We need the contact piece for the ends of a contactor's moving copper bridges. It makes and breaks the current, and takes the arc each time.

Two bridges share a pole's 125 A, so each tip carries 62.5 A, pressed on with 7.7 N. A short circuit can send an 8 kA peak through the pole, and the tips must not weld.

Measured from the bridge's middle, its flat underside runs from 5.8 to 18.5 mm and is 5 mm wide. The opposing tip lies from 9.5 to 18.5 mm, is 12 mm wide and 1.5 mm thick, and serves both bridges. Open, the copper faces are 7 mm apart, and at least 4 mm of air must remain between the tips. The drive moves 6 mm, so 2 mm of spring travel is left to follow wear. Copper must never meet copper within that travel. We use 32,000 a year.

Bare copper would burn and weld under the arc, so the contact face is silver tin oxide, which resists both. The powder is pressed to a flat pad and sintered, a quick process for 32,000 small pieces a year. Solder wets the oxide poorly, so the back gets a layer of fine silver and the tip is brazed to the bridge.

The pad is 5 mm wide, like the bridge, and 9 mm long, to cover the full length of the opposing tip. Its corners are rounded to 1 mm.

Thickness is a balance between air gap and wear. At 1.5 mm the open gap is 7 - 2 x 1.5 = 4 mm, just what is asked. The 2 mm of spring travel is used up when each of the two tips has lost 1 mm. Half a millimetre of contact material then still covers the copper.

CAD program (OpenSCAD, mm):

```openscad
// Bridge tip.

$fn = 96;

TIP_L = 9;
TIP_T = 1.5;
BRIDGE_T = 5;
TIP_R = 1;

width = BRIDGE_T;

// Rectangle with rounded corners, centred on the origin.
module rounded_rectangle(w, h, r) {
    offset(r = r)
        square([w - 2 * r, h - 2 * r], center = true);
}

linear_extrude(height = TIP_T)
    rounded_rectangle(width, TIP_L, TIP_R);
```
